A robot's floor track is built from welded modules 1,120 mm long. This part carries one of its two linear rails on top of a module's beam. It is the following rail, lined up from the other one, so it needs no locating edge.

- Beam: steel square tube, 76.2 mm wide, wall 4.76 mm, corner radius 8 mm.
- Switch dog, on the two end modules only: a steel bar 150 mm long, 9.5 mm wide and 19 mm high, welded along the top of the beam, its middle 31 mm to one side of the centre line.
- Rail: 28 mm wide, on the beam's centre line, its underside 14.1 mm above the beam.
- Rail screws: M8, reaching 11 mm below the rail, at 40 mm from the module's end and every 80 mm after that.
- An end stop may sit at either end, with M8 screws at 15 and 40 mm from that end.
- Lift from a loaded carriage block: up to 3 kN, at worst on one screw.
- The rail needs a flat, continuous bed after all welding.
- 600 a year.

The rail wants a flat face, and the tube can't give one: its wall is neither flat nor thick enough for M8 threads. I weld a flat bar of S235 along the beam and machine it afterwards, so the distortion from welding is cut away. Thicker bar is faced down to 14.1 mm.

The width is 50.8 mm. That is well over the 28 mm rail and leaves 12.7 mm of the tube on each side, 4.7 mm of it flat, for the weld. On the end modules the switch dog stands only 0.8 mm from the bar, and 5 mm above its finished face. The weld on that side leaves out those 150 mm, and the facing cutter stays 1 mm inside the bar's edge there. The narrow strip that it leaves standing does no harm, since the rail covers only the middle 28 mm.

Sixteen M8 holes are tapped right through on the centre line: fourteen at the rail's 80 mm pitch, and one 15 mm from each end for a stop. Both ends get the stop's hole, so all three seats are the same and one fits any module of the track. With 11 mm of thread engaged, 3 kN on one M8 is a light load. The end edges are broken by 0.4 mm.

CAD program (CadQuery, mm):

```python
"""Rail seat."""

import cadquery as cq

BREAK = 0.4
MODULE = 1120
BEAM = 76.2
FLOOR_PLATE = 12.7
BEAM_TOP, BED_TOP = FLOOR_PLATE + BEAM, 103
SEAT_HEIGHT = BED_TOP - BEAM_TOP
RAIL_PITCH = 80
RAIL_SEAT_WIDTH = 50.8
RAIL_HOLES = range(RAIL_PITCH // 2, MODULE, RAIL_PITCH)
STOP_BOLTS = [(15, 0), (RAIL_PITCH / 2, 0)]
SEAT_HOLES = [STOP_BOLTS[0][0], *RAIL_HOLES, MODULE - STOP_BOLTS[0][0]]

bar = (
    cq.Workplane("XY")
    .box(MODULE, RAIL_SEAT_WIDTH, SEAT_HEIGHT, centered=(False, True, False))
    # rail bolts, tap through
    .faces(">Z")
    .workplane(origin=(0, 0, 0))
    .pushPoints([(x, 0) for x in SEAT_HOLES])
    .hole(8)
    # The outer edges of the end faces. Where they meet a cast or rolled skin, they are broken by hand, with a file.
    .faces("<X or >X")
    .edges()
    .chamfer(BREAK)
)

result = bar
```
